The parcel drawer of our delivery aircraft needs a stop at each end of the carton, 300 pieces a year. The carton is 180 wide, 105 high and weighs 5 kg. If someone stands the drawer on end, all of its 49 N may lean on the stop's top edge.

Measure from the middle of the drawer floor's top face. The floor is 3 thick and has two openings of 30.3 × 3.3 for each stop, centred 35 to either side. At the hatch end a gusset stands upright on the stop's outer side. It begins 80 from the middle and is 40 high there; the stop should lap it and so brace the hatch against the floor. The stop is glued to both gusset and floor. The other end must stay within 90 of the middle. A loader's hands and the carton's corners pass over the top. Keep it light, as every gram flies.

Two flat tenoned boards per drawer suit the laser, so this is 3 mm birch plywood, varnished.

It is 176 long, which laps the gusset by 8 mm and stays inside the 90 mm limit at the other end. At 40 high it matches the gusset and holds the carton well below its top, so the carton is easy to grip.

Two tenons, 30 wide, go right through the floor. With 49 N on the top edge they see 49 × 40 = 1,960 N mm over 90 mm³, or 22 MPa. Birch plywood bears about 40 along its face grain but only about 10 across it, so the boards must be cut with the face grain upright, from tenon to top edge.

The board has no windows. Two of 66 × 20 would save 5 g, and the three posts between and beside them, 44 mm wide in all, would also see 22 MPa at the windows' foot. But the tenons would stand under the windows and not under the posts, so the 10 mm rail below the windows would have to carry the load across by twisting. At the end away from the hatch, a third of the load would give 49 / 3 × 35 = 572 N mm over 24.5 mm³, or 23 MPa, and birch plywood bears about 10 in shear; the 3 mm wide glue line under the rail would peel and can't be counted on. The whole board twists over its full 40 mm height: the 38 mm beyond a tenon take 38 / 176 of the 1,960 N mm, which is 423 N mm over 114 mm³, or under 4 MPa. The top corners are rounded by 4 for hands and cardboard.

CAD program (CadQuery, mm):

```python
"""End board. Stops the parcel, and braces the hatch against the floor.

Drawn lying flat: x runs along the board from its middle, y up from the floor's top face, and z = 0 is the middle of its thickness.
"""

import cadquery as cq

SIDES = (1, -1)  # each way from the middle
PLY = 3
TENON = 30
END_BOARD_SIZE = (176, 40)
END_BOARD_TENON_X = 35


def paired(x, *ys):
    return [(side * x, y) for side in SIDES for y in ys]


width, height = END_BOARD_SIZE
board = (
    cq.Workplane("XY")
    .box(width, height, PLY, centered=(True, False, True))
    .edges("|Z and >Y")
    .fillet(4)
)
tenons = (
    cq.Workplane("XY")
    .pushPoints(paired(END_BOARD_TENON_X, 0))
    .box(TENON, 2 * PLY, PLY)
)

result = board.union(tenons)
```
